The operator steers by a steel rod that sticks out sideways from the cart with a chain at its tip. Design the holder for that rod.

It stands on a 50 mm wide steel frame tube; datum is the middle of its seat on the tube's top. The tube ends at a corner of the frame, in a 45° mitre with a side rail of the same section. The mitre's weld seam crosses the tube's middle line 15 mm outboard of the datum. The rod is 20 mm in diameter and 930 mm long. It runs along the tube, and its axis passes 25 mm above the datum, falling 5° outward. 60 mm of it lies inboard of the datum and 870 mm outboard.

The rod must slide out for transport and be fixed again without small parts that can get lost. It weighs 2.3 kg, and someone will lean on the tip with 100 N. Outdoor use, 20 carts a year, one holder each.

A lean of 100 N at the tip makes 87 N m, which the holder must take as a couple between the two ends of its bore. A 50 mm long block keeps those forces near 87/0.05 = 1,740 N, modest for solid steel.

I saw it from 50 × 40 mm flat bar, 50 mm high, in S235 so that it welds straight to the frame tube and is powder-coated with it. Its 40 mm width stays within the tube's 50. The mitre's seam runs under the block, so it must be ground flush there first, or the block rocks on it.

The bore is 20.5 mm, drilled at 5° through the middle, so the rod slides even with paint on it. About 10 mm of wall remains on each side. One M8 screw from the top clamps the rod, with nearly 15 mm of thread above the bore.

The model, in FreeCAD:

```python
"""Pointer block."""

import math
import FreeCAD as App
import Part
from FreeCAD import Vector

FRAME = 50
FRAME_Z = 231
DECK = FRAME_Z + FRAME / 2
POINTER_D = 20
POINTER_DROOP = 5
POINTER_Z = 281
POINTER_BLOCK = (50, 40, 50)
Z = Vector(0, 0, 1)


def sin(degrees):
    return math.sin(math.radians(degrees))


def cos(degrees):
    return math.cos(math.radians(degrees))


def bore(d, depth, origin, z=Z):
    """A hole from the origin down its z axis."""
    return Part.makeCylinder(d / 2, depth + 1, origin - z * depth, z)


POINTER_WAY = Vector(cos(POINTER_DROOP), 0, -sin(POINTER_DROOP))

length, width, high = POINTER_BLOCK
block = Part.makeBox(length, width, high, Vector(-length / 2, -width / 2, 0))
block = block.cut(bore(POINTER_D + 0.5, 2 * length, Vector(0, 0, POINTER_Z - DECK) + POINTER_WAY * length, POINTER_WAY))
block = block.cut(bore(8, high + DECK - POINTER_Z, Vector(0, 0, high)))

result = block
Part.show(result)
```
